A drone's battery deck hangs on two round rails, and nothing yet stops it from sliding along them. One of these parts on each rail must lock it.

- Rail: 10 mm outside diameter, thin-walled tube.
- Deck: 2 mm thick, its upper face 12.5 mm below the rail's axis. Two M3 × 6 screws come up through it, 16 mm apart across the rail.
- Above, the body's underside lies 12.5 mm over the axis; the rail may sway 1.5 mm toward it.
- Behind it on the rail is a rubber grommet's lip, 18.5 mm across, which the part should bear against as a stop.
- The deck with its battery weighs about 1.1 kg. At three times its weight, that is 16 N along each rail.
- Two rubber-lined hangers carry the deck near its front. Its rear hangs on these two parts, which take about three quarters of the weight: at three times, about 12 N down on each.
- It is tightened from the side with a hex key, and must release for repairs.
- 240 a year.

Locking a thin tube asks for an even grip all round, so I use a split ring closed by one screw. A grub screw would dent the tube.

The bore is 10 mm and the part 10 mm long, with a 1.2 mm slit on top. An M3 screw crosses the slit 7.4 mm above the axis, just clear of the rail. Its nut sits in a pocket 5.8 mm across flats and cannot turn, so one hex key from the side is enough. The head has its own recess opposite, and the two seats are 10 mm apart.

The clamp ends 10.5 mm above the axis, which leaves 2 mm to the body for sway. Its flat end bears on the grommet's lip, so a push of 16 N toward the rear goes straight into the body's mount. The other way, the ring's grip on the rail must hold it.

The foot has two brass inserts for the deck's screws. They also carry the deck's rear, about 12 N between the two, which is little for M3 inserts in PA12. The rail then bears on the ring beside the slit, and the cross screw keeps the slit from opening. Pockets, slit and cross hole all come straight from powder printing in PA12.

The model, in build123d:

```python
"""Rail clamp. Stands on the battery deck, and locks it on the rail."""

from build123d import *

M3_FREE = 3.6
INSERT_D = 4
INSERT_HOLE = 5.5  # its depth
HEAD_ROOM_D, NUT_POCKET = 6.4, 5.8  # for a button head; across the flats of a trapped M3 nut
LEAD_IN = 0.5
SLIT = 1.2
CLAMP_W = 10
RAIL_D = 10
HANGER_D = 21
HANGER_W = 24
HANGER_H = 12.5
HANGER_PITCH = 16
RAIL_CLAMP_L, RAIL_PINCH_Z, RAIL_LUG_W = 10, 7.4, 18
UP = (Align.CENTER, Align.CENTER, Align.MIN)
SIDES = (-1, 1)
FLIP = Location((0, 0, 0), (180, 0, 0))


def at(x=0, y=0, z=0):
    return Location((x, y, z))


def turned(outline):
    """A half section through the axis, from radii and heights."""
    with BuildSketch(Plane.XZ) as section:
        with BuildLine():
            Polyline(*outline, close=True)
        make_face()
    return section.sketch


def hanger_outline():
    """A ring round the rail on a foot at z = HANGER_H."""
    with BuildSketch(Plane.XZ) as outline:
        Circle(HANGER_D / 2)
        Polygon((HANGER_D / 2, 0), (HANGER_W / 2, HANGER_H - INSERT_HOLE), (HANGER_W / 2, HANGER_H), (-HANGER_W / 2, HANGER_H), (-HANGER_W / 2, HANGER_H - INSERT_HOLE), (-HANGER_D / 2, 0), align=None)
    return outline.sketch


def rail_pinch(length):
    """What is cut from a ring to make it a clamp: the bore along y, a slit on top, a screw from +x and its trapped nut."""
    with BuildPart() as room:
        revolve(turned([(0, -length / 2), (RAIL_D / 2 + LEAD_IN, -length / 2), (RAIL_D / 2, LEAD_IN - length / 2), (RAIL_D / 2, length / 2 - LEAD_IN),
                        (RAIL_D / 2 + LEAD_IN, length / 2), (0, length / 2)]).rotate(Axis.X, 90), Axis.Y)
        Box(SLIT, length, HANGER_H, align=UP)
        with Locations((0, 0, RAIL_PINCH_Z)):
            Cylinder(M3_FREE / 2, CLAMP_W, rotation=(0, 90, 0))
        with BuildSketch(Plane.YZ.offset(CLAMP_W / 2)):
            with Locations((0, RAIL_PINCH_Z)):
                Circle(HEAD_ROOM_D / 2)
                Rectangle(HEAD_ROOM_D, HEAD_ROOM_D, align=(Align.CENTER, Align.MIN))
        extrude(amount=RAIL_D)
        with BuildSketch(Plane.YZ.offset(-CLAMP_W / 2)):
            with Locations((0, RAIL_PINCH_Z)):
                RegularPolygon(NUT_POCKET / 2, 6, major_radius=False, rotation=30)
                Rectangle(NUT_POCKET, NUT_POCKET, align=(Align.CENTER, Align.MIN))
        extrude(amount=-RAIL_D)
    return room.part


with BuildPart() as clamp:
    extrude(hanger_outline().rotate(Axis.Y, 180), RAIL_CLAMP_L / 2, both=True)
    Box(RAIL_LUG_W, RAIL_CLAMP_L, HANGER_D / 2, align=UP)
    add(rail_pinch(RAIL_CLAMP_L), mode=Mode.SUBTRACT)
    with Locations(*[at(s * HANGER_PITCH / 2, 0, -HANGER_H) * FLIP for s in SIDES]):
        Hole(INSERT_D / 2, INSERT_HOLE)

result = clamp.part
```
